Between a robot's tool flange and the small gear cup that turns it lies this piece, which also has to hold the inner ring of the flange's bearing. The flange has a 30 mm journal and an 11 mm pilot, 6 mm high, that must pass through and still centre the cup. The bearing's inner ring measures 30 to about 41 mm, and its outer ring stands still. The cup has a 23 mm boss and six M3 screws on a 17 mm circle. A coated friction shim, 23 mm across and 0.2 mm thick, coefficient 0.4, lies on either side, and up to 16.7 N m crosses both. The flange's face lies 0.2 mm below the ring's, so that the lower shim comes level with the ring; a shim ring under the bearing is picked at assembly. A still bore of 50 mm surrounds it. Greased; 200 a year.

One flat disc does both jobs: the six screws that hold the cup also clamp the bearing through it, so no nut or ring is needed.

At 37 mm across it covers 3.5 mm of the inner ring's width, stays clear of the outer ring, and leaves 6.5 mm to the still bore. The centre hole is 11.5 mm, loose on the 11 mm pilot, because the pilot's job is to centre the cup. At 3 mm thick, plus two shims, it leaves 2.6 mm of pilot for that.

Torque passes by friction on both faces. On an 8.5 mm radius 16.7 N m is 2 kN, which at 0.4 needs 4.9 kN of clamping, about 0.8 kN a screw. The screws give several times that, but they press within the 23 mm of the cup's boss, and the bearing's ring begins at 30 mm. With ring and lower shim level, as drawn, little of the surplus reaches the ring. The shim ring under the bearing must therefore be picked so that the ring stands 0.02 mm proud of the lower shim: the disc then springs, and presses on the ring with more than 1 kN.

Mild steel plate is enough, ground flat on both faces, as 0.02 mm decides the bearing's grip. The outline is laser-cut and the six 3.2 mm holes are drilled, since they have only 0.1 mm of play round each screw. Blackening protects it in store.

The part in build123d (millimetres):

```python
"""J6 clamp disc."""

from collections import namedtuple
from build123d import *

Bolts = namedtuple("Bolts", "size circle count start", defaults=(0,))
Ring = namedtuple("Ring", "bore outer width")
Gear = namedtuple("Gear", "outer width bolts drop pitch boss boss_high bore cup_bolts stand hub shaft key")
GEAR_14 = Gear(50, 6, Bolts(3, 44, 6), 18.5, 35.56, 23, 3, 11, Bolts(3, 17, 6), 4, 14.6, 6, 2)
J6_DISC = Ring(11.5, 37, 3)


def circle_of(bolts):
    return PolarLocations(bolts.circle / 2, bolts.count, bolts.start)


with BuildPart() as disc:
    with BuildSketch():
        Circle(J6_DISC.outer / 2)
        Circle(J6_DISC.bore / 2, mode=Mode.SUBTRACT)
        with circle_of(GEAR_14.cup_bolts):
            Circle(3.2 / 2, mode=Mode.SUBTRACT)
    extrude(amount=J6_DISC.width)

result = disc.part
```
